A 25 kg crawler is lowered down manholes on hooks, one each side. I need the bar that each hook takes hold of. There are two on a machine, so 400 a year.

Take the middle axle as datum, with y toward the rear and z up. At the front, a steel lug has an 8.2 mm bore along y, from y = -109 to -73 mm at z = 71. At the rear, a 304 plate 8 mm thick stands at y = 174. It has an 8.3 mm slot, open at its top edge at z = 31, with its floor at z = 25. Bore and slot lie in one vertical plane. The hull's top edge is at z = 35, and the hook needs 25 mm under the bar. A cable guard comes down to z = 76 above it.

Crews balance different loads, so the hook may sit anywhere along the bar: 125 N, steady. It gets wet, dirty and knocked.

Bore and slot both suit an 8 mm rod, and 304 welds to the rear plate and stands sewage bare. One bend makes the part: a straight run at z = 71, then a leg down into the slot. The bend radius is 12 mm.

The front end slides 33 mm into the lug, so only the rear needs welding. The rod's underside is at z = 67, which gives the hook 32 mm above the hull, and its top at 75 passes under the cable guard.

The worst hook position is mid-span, on 247 mm between lug and leg. Taking both ends as free to tilt, the moment is 125 x 0.247 / 4 = 7.7 N m, or about 153 MPa on a modulus of 50 mm3. 304 yields at 205. That covers a steady load; a hard snatch is still to be tested.

The run has no notch, so the crew can choose the balance point. The price is that a badly placed hook can slide.

CAD program (CadQuery, mm):

```python
"""Lifting rod."""

import cadquery as cq

ROD_D, ROD_BEND, ROD_PLATE = 8, 12, (16, 46, 8)
ROD_SCREWS_Z = (-7, 19)
ROD_Z = 71
ROD_REAR = 174
LUG_Y = -91
ROD_PLATE_Z = ROD_SCREWS_Z[1] + 8 - ROD_PLATE[1]  # slotted edge of the rear plate, drawn slot down; the plate is fitted the other way up, with this edge at z = 31
ROD_NOTCH = 6


def lifting_rod_corners():
    return [(0, LUG_Y - 15, ROD_Z), (0, ROD_REAR, ROD_Z), (0, ROD_REAR, sum(ROD_SCREWS_Z) - ROD_PLATE_Z - ROD_NOTCH + 0.1)]


corners = lifting_rod_corners()
front, bend, end = [(y, z) for _, y, z in corners]

path = (
    cq.Workplane("YZ")
    .moveTo(*front)
    .lineTo(bend[0] - ROD_BEND, bend[1])
    .tangentArcPoint((bend[0], bend[1] - ROD_BEND), relative=False)
    .lineTo(*end)
)

rod = cq.Workplane("XZ", origin=corners[0]).circle(ROD_D / 2).sweep(path)

result = rod
```
